A single coil arches over four bent bundles of wire from other phases at the end of a motor's core, and this part keeps them apart at 600 V. From the core's end face, the bundles' tops lie at 15.5 mm and the underside of the arch at 16 mm. The bundles run radially, 5 and 15 degrees either side of the arch's middle, from radius 57.5 mm outward; the outer ones reach to 18.5 degrees. The arch's own legs stand from 22 degrees on. At radius 75.3 mm an upright film barrier closes the space. Each motor takes six at either end, or 96,000 a year, and resin later fills what is left.

With half a millimetre between the wires, there is room for a sheet and no more. The bridge is a flat sector of polyester laminate, 0.25 mm thick, lying on the bundles and leaving 0.25 mm under the arch for resin.

It spans 40 degrees. That carries it about 2 mm past the outermost bundle on each side and stops it short of the arch's legs. Radially it fills the space from 57.5 mm out to the upright barrier at 75.3 mm, so the two films meet. Since it is flat, a steel-rule die finishes it in one stroke, with no folding or forming.

The model, in CadQuery:

```python
"""Phase bridge. Lies under the arch of a single coil, on the four bends of the coil pairs that pass there.

Z runs along the motor's axis, away from the core; z = 0 is the bridge's underside, 15.5 from the core's end face. X points to the arch's middle.
"""

import cadquery as cq

LINER_T = 0.25
COIL_TOP_R = 57.5
HEAD_INNER_R = 75.6
BRIDGE_ARC = 40
GLUE = 0.03

LEAF_OUTER_R = HEAD_INNER_R - GLUE
LEAF_INNER_R = LEAF_OUTER_R - LINER_T

bridge = (
    cq.Workplane("XZ")
    .moveTo(COIL_TOP_R, 0)
    .rect(LEAF_INNER_R - COIL_TOP_R, LINER_T, centered=False)
    .revolve(BRIDGE_ARC, (0, 0, 0), (0, 1, 0))
    .rotate((0, 0, 0), (0, 0, 1), -BRIDGE_ARC / 2)
)

result = bridge
```
